All cables of a diving model enter its electronics cylinder through one removable end cap. Datum: tube axis and wet face; x to port, y up, z inward; mm.

- Tube: 101.6 outside, bored to 96.4 for 17 from its end, at z = 6.
- Three 4 mm tie rods pass through at radius 41.5, at 90°, 210° and 330°, with nuts on the wet side.
- Six bought M12 sockets with angled plugs: 16 long behind their flange, a flat 5 from the axis, lock nuts 15 across flats. Their cables leave at 20°, 35°, 145°, 160°, 225° and 345° from x, and each must keep its aim.
- One test valve and one aerial feed-through, both M5, 10 long.
- The electronics tray hangs on two M3 screws at (±7, −41) and comes out with the cap.
- A 10 mm guard tube on the axis ends at z = 7 and needs side support.
- Air inside reaches 0.6 bar; water outside 0.3 bar.
- 12 a year, opened by hand.

Six sockets settle the layout. On a 27 mm circle they stand 27 mm apart, and their lock nuts reach out to 35.7 mm. I cup the dry side to 75.4 mm, which leaves the nuts 2 mm and still keeps a solid rim for the tie rods. The floor is 10 mm, so a 16 mm socket has 6 mm left for its nut. At 0.6 bar such a floor is stressed by about 1 MPa, a few times that at the holes. The same air pushes on the 96.4 mm bore with 440 N and would throw the cap off, so let it out through the test valve before the tie rods' nuts are undone. Whoever opens the cylinder won't have these notes at hand, so a waterproof film label goes on top of the tube, near this cap: "Let the air out at the valve before you undo the nuts".

The sockets sit in D-shaped holes, so each plug keeps pointing where its cable has room. A recess 6.4 mm wide and 2.2 mm deep round each tie rod takes an O-ring, since the rods pass from dry to wet. The guard tube gets a 10.5 mm seat, 4 mm deep.

Acetal swells little and machines well. The cap is turned with two grooves for 3 mm cord, squeezed 19%, then milled and drilled. Two slots in the flange let a blade start it off the tube.

The part in CadQuery (millimetres):

```python
"""Service cap. x is to port, y up and z inward from the wet face; the direction names below are only the program's axes, so UP is +z, inward."""

import math
import cadquery as cq

SIDES = (-1, 1)  # starboard, port
LEAD_IN = 0.4
SEAT_WALL = 2.6
CAP_FLANGE, CAP_L, CAP_PLAY, CAP_FLOOR = 6, 22, 0.3, 10
PRY_SLOT = 2.5  # two in each flange, for a blade against the tube's end
GROOVES = (8, 14)
GROOVE_W = 4
GROOVE_GAP = 2.425
SOCKET_THREAD = 12
SOCKET_FLAT = 5
SOCKET_PLAY = 0.1
VALVE_THREAD = 5
TIE_CLEAR = 4.3
TIE_SEAL_D, TIE_SEAL_L = 6.4, 2.2  # an O-ring 4 x 1.5 seals round each rod, however tight its nut is
BIG_D = 101.6
BIG_ROD_R, SERVICE_R = 41.5, 27
BIG_RODS = [(BIG_ROD_R * math.cos(math.radians(a)), BIG_ROD_R * math.sin(math.radians(a))) for a in (90, 210, 330)]
SERVICE_SOCKETS = [(SERVICE_R * math.cos(math.radians(a)), SERVICE_R * math.sin(math.radians(a))) for a in (240, 120, 300, 60, 180, 0)]
SERVICE_AIMS = (225, 160, 345, 20, 145, 35)  # main drive, starboard drive, lamps with switch and charger, port drive, starboard battery, port battery
BIG_VALVE = (0, -33)  # the air is let out here before the tie rods' nuts are undone
AERIAL_RISE = 15
TANK_CUP = 75.4
SPINDLE_SEAT_D = 10.5
SPINDLE_SEAT_L = 4
DECK_SCREWS = ((-7, -41), (7, -41))


def turned(*profile):
    """Revolves corners (radius, height) about the plane's z."""
    return cq.Workplane("XZ").polyline(profile).close().revolve(360, (0, 0), (0, 1))


def tapped(points, depth, d=3, core=2.5, more=2):
    """A blind thread, and its drilled core beyond."""
    top = cq.Workplane("XY", origin=(0, 0, CAP_L)).pushPoints(points)
    thread = top.circle(d / 2).extrude(-depth)
    drilled = (
        cq.Workplane("XY", origin=(0, 0, CAP_L))
        .pushPoints(points)
        .circle(core / 2)
        .extrude(-(depth + more))
    )
    return thread.union(drilled)


def cap_profile(tube_d):
    """The outside of an end cap, from its wet face: a flange, and a spigot with two O-ring grooves."""
    flange, spigot, root = tube_d / 2 - 0.1, (tube_d - CAP_PLAY) / 2 - SEAT_WALL, groove_root(tube_d) / 2
    grooves = [corner for z in GROOVES for corner in [(spigot, z), (root, z), (root, z + GROOVE_W), (spigot, z + GROOVE_W)]]
    return [(flange - 1, 0), (flange, 1), (flange, CAP_FLANGE), (spigot, CAP_FLANGE), *grooves, (spigot, CAP_L - 1.5), (spigot - 0.8, CAP_L)]


def groove_root(tube_d):
    return tube_d - 2 * SEAT_WALL - 2 * GROOVE_GAP


def pry_floor(tube_d):
    return tube_d / 2 - SEAT_WALL + 0.2


def cap_blank(tube_d, cup):
    inside = [(cup / 2, CAP_L), (cup / 2, CAP_FLOOR), (0, CAP_FLOOR)]
    pry_slots = (
        cq.Workplane("XY", origin=(0, 0, CAP_FLANGE - PRY_SLOT))
        .pushPoints([(side * (pry_floor(tube_d) + tube_d) / 2, 0) for side in SIDES])
        .rect(tube_d - pry_floor(tube_d), 2 * tube_d)
        .extrude(PRY_SLOT)
    )
    return turned((0, 0), *cap_profile(tube_d), *inside).cut(pry_slots)


TRAY_TAP = 8


def tie_rod_gland():
    seal, clear = TIE_SEAL_D / 2, TIE_CLEAR / 2
    return turned(
        (0, 0),
        (seal + LEAD_IN, 0),
        (seal, LEAD_IN),
        (seal, TIE_SEAL_L),
        (clear, TIE_SEAL_L),
        (clear, CAP_L - LEAD_IN),
        (clear + LEAD_IN, CAP_L),
        (0, CAP_L),
    )


def socket_hole(at, aim):
    """A D-hole, with its flat away from the plug's cable."""
    beyond_flat = (
        cq.Workplane("XY")
        .center(-SOCKET_FLAT - SOCKET_PLAY - SOCKET_THREAD / 2, 0)
        .rect(SOCKET_THREAD, SOCKET_THREAD)
        .extrude(CAP_FLOOR)
    )
    return (
        cq.Workplane("XY")
        .circle(SOCKET_THREAD / 2 + SOCKET_PLAY)
        .extrude(CAP_FLOOR)
        .cut(beyond_flat)
        .edges("|Z")
        .edges("<X")
        .fillet(2.2)
        .rotate((0, 0, 0), (0, 0, 1), aim)
        .translate((*at, 0))
    )


cap = cap_blank(BIG_D, TANK_CUP)
for at, aim in zip(SERVICE_SOCKETS, SERVICE_AIMS):
    cap = cap.cut(socket_hole(at, aim))

valves = (
    cq.Workplane("XY")
    .pushPoints([BIG_VALVE, (0, AERIAL_RISE)])
    .circle(VALVE_THREAD / 2)
    .extrude(CAP_FLOOR)
)
spindle_seat = turned(
    (0, CAP_FLOOR - SPINDLE_SEAT_L),
    (SPINDLE_SEAT_D / 2, CAP_FLOOR - SPINDLE_SEAT_L),
    (SPINDLE_SEAT_D / 2, CAP_FLOOR - LEAD_IN),
    (SPINDLE_SEAT_D / 2 + LEAD_IN, CAP_FLOOR),
    (0, CAP_FLOOR),
)
cap = cap.cut(valves).cut(spindle_seat)

for x, y in BIG_RODS:
    cap = cap.cut(tie_rod_gland().translate((x, y, 0)))
cap = cap.cut(tapped(DECK_SCREWS, TRAY_TAP))

result = cap
```
